Please design the sheet for our servo motor's stator stack; we build 3,000 stacks a year, each 42 mm long. Eight magnet poles turn inside at up to 5,000 rpm, so the iron sees 333 Hz. The rotor is 26.3 mm across. Outside, the stack is shrunk into an aluminium bore of 50 mm, where a 1.5 mm pin stands in to 24.1 mm from the axis and clocks it: a slot must lie at the top of the motor, a quarter turn from the pin.

There are twelve coils, each needle-wound round its own tooth: 60 turns, 0.40 mm over the enamel. The needle needs a lane 1.4 mm wide down the middle of each slot, and the slot walls carry 0.25 mm of insulation. A moulded insulator locates on each end of the stack by four 1.3 mm pegs on a 45.6 mm circle, in line with teeth; its cheeks keep the coils between 15.5 and 21.1 mm from the axis. Heat is the enemy: the motor has no fan.

At 333 Hz the loss in the iron decides the sheet. Eddy loss goes with the square of thickness, so I take M270-35A at 0.35 mm, 120 to a stack; 0.5 mm would double it. A progressive die punches the sheets from strip that comes with bonding varnish, so the stack needs no welds to short it.

The bore is 27 mm, 0.35 mm clear of the rotor. Teeth are 3.6 mm wide with parallel sides. The slot mouths are 2.5 mm, for the needle. Between the cheeks, each half slot has 11.9 mm² beside the lane, and 60 turns take 9.6. About 2.8 mm of iron is left behind the slots.

The outside is ground on the bonded stack to 50.08 mm, which gives 0.08 mm of grip. The program shows this finished size; the die must punch the outside 0.2 mm larger, at 50.28 mm, with the notch's floor where it is drawn. A notch 1.8 wide and 1 deep runs along the pin and leaves 2 mm of iron behind its slot. The 1.6 mm holes leave the pegs room for moulding shrinkage.

CAD program (build123d, mm):

```python
"""Stator lamination."""

import math
from build123d import *

SLOTS = 12
SHEET_T = 0.35
STATOR_D, GAP_D, TOOTH_W = 50.08, 27, 3.6
SLOT_MOUTH, SLOT_FROM, SLOT_TO, SLOT_R, SLOT_TIP_R = 2.5, 14.6, 22, 0.6, 0.5
PEG_CIRCLE = 45.6
PEG_HOLE = 1.6
NOTCH_W = 1.8
NOTCH_DEEP = 1
NOTCH_R = 0.25
SLOT_ANGLE = 360 / SLOTS
FIRST_TOOTH = 90 - SLOT_ANGLE / 2  # in the housing, with the pin at 0 degrees, the tooth drawn along +x stands at this angle, and a slot lies at the top


def polar(r, angle):
    return (r * math.cos(math.radians(angle)), r * math.sin(math.radians(angle)))


def circle_of(r, count, start=0):
    return [polar(r, start + 360 * k / count) for k in range(count)]


PEG_PLACES = circle_of(PEG_CIRCLE / 2, 4)


def slot_half_width(r, inset=0):
    """Half the width of a stator slot at r along its middle line."""
    half = math.radians(SLOT_ANGLE / 2)
    return r * math.tan(half) - (TOOTH_W / 2 + inset) / math.cos(half)


def slot_corners(inset=0):
    start, end = SLOT_FROM + inset, SLOT_TO - inset
    return [(start, -slot_half_width(start, inset)), (end, -slot_half_width(end, inset)), (end, slot_half_width(end, inset)), (start, slot_half_width(start, inset))]


def slot_section(inset=0):
    """A stator slot along +x, from the backs of the tooth tips to its bottom."""
    with BuildSketch() as slot:
        Polygon(*slot_corners(inset), align=None)
        fillet(slot.vertices().group_by(Axis.X)[-1], SLOT_R - inset)
        fillet(slot.vertices().group_by(Axis.X)[0], SLOT_TIP_R - inset)
    return slot.sketch


def stator_slot():
    """One slot of the lamination with its mouth, along +x."""
    with BuildSketch() as slot:
        add(slot_section())
        with Locations((GAP_D / 2, 0)):
            Rectangle(3, SLOT_MOUTH)
    return slot.sketch


with BuildPart() as sheet:
    with BuildSketch():
        Circle(STATOR_D / 2)
        Circle(GAP_D / 2, mode=Mode.SUBTRACT)
        with PolarLocations(0, SLOTS, SLOT_ANGLE / 2):
            add(stator_slot(), mode=Mode.SUBTRACT)
        with Locations(*PEG_PLACES):
            Circle(PEG_HOLE / 2, mode=Mode.SUBTRACT)
        with PolarLocations(STATOR_D / 2, 1, -FIRST_TOOTH):
            RectangleRounded(2 * NOTCH_DEEP, NOTCH_W, NOTCH_R, mode=Mode.SUBTRACT)  # it runs along the housing's pin, which clocks the stack as it is shrunk in
    extrude(amount=SHEET_T)

result = sheet.part
```
